In a small toy gearbox this pinion takes the drive from a belt-driven shaft to the first large wheel. Distances run along the shaft from the face of its end bearing.

- Shaft: steel, 2 mm, knurled, turning at 3,600 rpm. The pinion turns with it and also keeps it from sliding into the bearing, whose face is 5 mm across.
- Wheel: acetal, 42 teeth, module 0.5, 20°, profile shift -0.3, on a centre distance of 13.5 mm. Its teeth lie 4.4 to 7.4 mm from the bearing.
- When an overload clutch slips, the wheel backs away from the bearing by about 0.6 mm and must stay in mesh.
- Reduction: 3.5 to 1.
- Torque: 10 mN m at most.
- Greased, closed housing.
- 600,000 a year.

A reduction of 3.5 from 42 teeth means 12 teeth here. At 20° a 12-tooth gear is undercut unless it is shifted by (17 - 12)/17 = 0.29, so I use +0.3. That also cancels the wheel's -0.3 and keeps the 13.5 mm centres.

The tooth load is 10/3 = 3.3 N, which moulded PA6 carries easily, and PA6 runs well against an acetal wheel.

The teeth are 4.4 mm long for a 3 mm wheel. They reach 1 mm past its far side, so the full face stays in mesh when the wheel backs off.

A plain hub fills the space to the bearing and leaves 0.1 mm. At 4.4 mm it is smaller than the 5.05 mm root circle, so teeth and hub draw from one side of the mould. The bore is 1.95 mm for a press fit, with a lead-in at the toothed end.

The part in CadQuery (millimetres):

```python
"""Input pinion. Z = 0 is its toothed end, 8.4 mm from the bearing's face; +Z points toward the bearing."""

import math
import cadquery as cq

PRESS = 0.05
LEAD_IN = 0.3
MODULE = 0.5
PINION = 12
SHIFT = 0.3
BACKLASH = 0.1
GEAR_FACE = 3
THIN_SHAFT = 2
STAGE_1 = 11.2
THRUST = 18.5


def polar(centre, length, angle):
    return (centre[0] + length * math.cos(math.radians(angle)), centre[1] + length * math.sin(math.radians(angle)))


def rise(length, angle):
    return abs(length) * math.tan(math.radians(angle))


def turned(profile):
    """A profile of (radius, z) revolved about an upright axis."""
    return cq.Workplane("XZ").polyline(profile).close().revolve(360, (0, 0), (0, 1))


def boss(d, tip, root, taper=0.6):
    """d across at its tip, with draft toward its root."""
    return turned([(0, tip), (d / 2, tip), (d / 2 + rise(root - tip, taper), root), (0, root)])


def bore(d, mouth, end, lead=LEAD_IN):
    """A hole with a lead-in at its mouth."""
    way = math.copysign(lead, end - mouth)
    return turned([(0, mouth), (d / 2 + lead, mouth), (d / 2, mouth + way), (d / 2, end), (0, end)])


def flank_angle(teeth, module, shift, radius):
    """Half the angle that an involute tooth of 20 degrees spans at that radius."""
    pitch, pressure = teeth * module / 2, math.radians(20)
    here = math.acos(min(pitch * math.cos(pressure) / radius, 1))
    half = module * (math.pi / 4 + shift * math.tan(pressure)) - BACKLASH / 4
    return math.degrees(half / pitch + math.tan(pressure) - pressure - math.tan(here) + here)


def flank_points(teeth, module, shift):
    """Root, start of the involute, its middle and the tip, as (radius, half angle)."""
    pitch = teeth * module / 2
    root, tip = pitch - module * (1.25 - shift), pitch + module * (1 + shift)
    start = max(pitch * math.cos(math.radians(20)), root + 0.1)
    return [(r, flank_angle(teeth, module, shift, r)) for r in (root, start, (start * 3 + tip * 2) / 5, tip)]


def gear_profile(teeth, shift):
    """A spur gear with a tooth on +X."""
    flank = flank_points(teeth, MODULE, shift)
    profile = cq.Workplane("XY").moveTo(*polar((0, 0), flank[0][0], -flank[0][1]))
    for k in range(teeth):
        up, down = ([polar((0, 0), r, 360 * k / teeth + way * a) for r, a in flank] for way in (-1, 1))
        if k > 0:
            profile = profile.lineTo(*up[0])
        profile = (
            profile.lineTo(*up[1])
            .threePointArc(up[2], up[3])
            .lineTo(*down[3])
            .threePointArc(down[2], down[1])
            .lineTo(*down[0])
        )
    return profile.close()


pinion = (
    gear_profile(PINION, SHIFT)
    .extrude(GEAR_FACE + 1.4)
    .union(boss(4.4, THRUST - STAGE_1 + 1, GEAR_FACE + 1.4))
    .cut(bore(THIN_SHAFT - PRESS, 0, THRUST - STAGE_1 + 1))
)

result = pinion
```
